Behind the cutter head of a seabed trencher a power cable up to 250 mm thick slides down a straight plate, and this upright on the plate's left edge stops the cable from falling off when it is laid in from the right. From the plate's rear end the surface is straight for 2,300 mm and then starts to curve; the plate's edge is 180 mm from its middle, and at least 320 mm must stay free between this piece and one placed symmetrically on the right. A tonne of cable may lean on half a metre of it, and the cable must be able to slide in from the front without catching; two a year, in sandy sea water.

The cable leans at the height of its centre, 125 mm up. Ten kilonewtons there on half a metre of wall make 1.25 kN m at the root. On 12 mm plate that is about 100 MPa, so plain S355 plate, cut to shape and welded on, is enough.

The wall is 250 mm high, a full cable diameter, so the thickest cable does not roll over it. At 12 mm thick and flush with the edge, it leaves 336 mm between the walls.

It is 2,214 mm long and ends before the curve begins, so its foot is one straight cut. The front 800 mm is a ramp that rises from 10 to 250 mm, about 17°, and blends into the top with a 500 mm radius. A cable coming from the front rides along it. A plain front end would stand 10 mm upright and catch it, and square edges would cut the cable's sheath. So the front end is rounded to 12 mm, which leaves 1 mm upright; the weld is carried round it and ground to a slope, which buries that. The edges of the front end, the ramp, the top and the rear end, where the cable leaves the wall, are rounded to 5 mm on both faces; only the foot stays square, for the weld. The rear top corner is rounded to 100 mm.

CAD program (FreeCAD, mm):

```python
"""Slide left wall. x runs inward from the plate's left edge, y forward along the plate from its rear end, z up from its surface."""

import math
import FreeCAD as App
import Part
from FreeCAD import Vector

WALL_BEND = 500
SLIDE_TAIL = (-3950, 520)
SLIDE_TAPER, SLIDE_WALL_FROM, SLIDE_WALL_RAMP, SLIDE_WALL_HS = 6.5, -1750, 800, (250, 125)  # the plate's slope to the cutter's boom in degrees, the wall's front end (along the boom from the cutter head's shaft, like SLIDE_TAIL), the ramp's length, and the heights of the left and right walls
SKIN_T = 12
NOSE_R, EDGE_R = 12, 5  # the front end's rounding in the side view, and that of the edges which the cable may touch


def rounded(corners, radii):
    """A closed wire of lines and arcs through corners, each rounded by its radius."""
    points, turns, edges = [Vector(0, *c) for c in corners], [], []
    for k, (p, r) in enumerate(zip(points, radii)):
        if r:
            back, ahead = (points[k - 1] - p).normalize(), (points[(k + 1) % len(points)] - p).normalize()
            half = back.getAngle(ahead) / 2
            turns.append((p + back * (r / math.tan(half)), p + (back + ahead).normalize() * (r / math.sin(half) - r), p + ahead * (r / math.tan(half))))
        else:
            turns.append((p,))
    for a, b in zip(turns, turns[1:] + turns[:1]):
        edges.append(Part.LineSegment(a[-1], b[0]).toShape())
        if len(b) == 3:
            edges.append(Part.Arc(*b).toShape())
    return Part.Wire(edges)


def outline(corners):
    """The face within corners (y, z) or (y, z, radius)."""
    return Part.Face(rounded([c[:2] for c in corners], [c[2] if len(c) > 2 else 0 for c in corners]))


height = SLIDE_WALL_HS[0]

length = (SLIDE_WALL_FROM - SLIDE_TAIL[0]) / math.cos(math.radians(SLIDE_TAPER))
plate = outline([(0, 0), (length, 0), (length, 10, NOSE_R), (length - SLIDE_WALL_RAMP, height, WALL_BEND), (0, height, 100)]).extrude(Vector(SKIN_T, 0, 0))
plate = plate.makeFillet(EDGE_R, [e for e in plate.Edges if e.BoundBox.XLength < 1 and e.CenterOfMass.z > 0.1])  # all round both faces but for the foot, where the weld lies; at the front end it is ground to a slope

result = plate
Part.show(result)
```
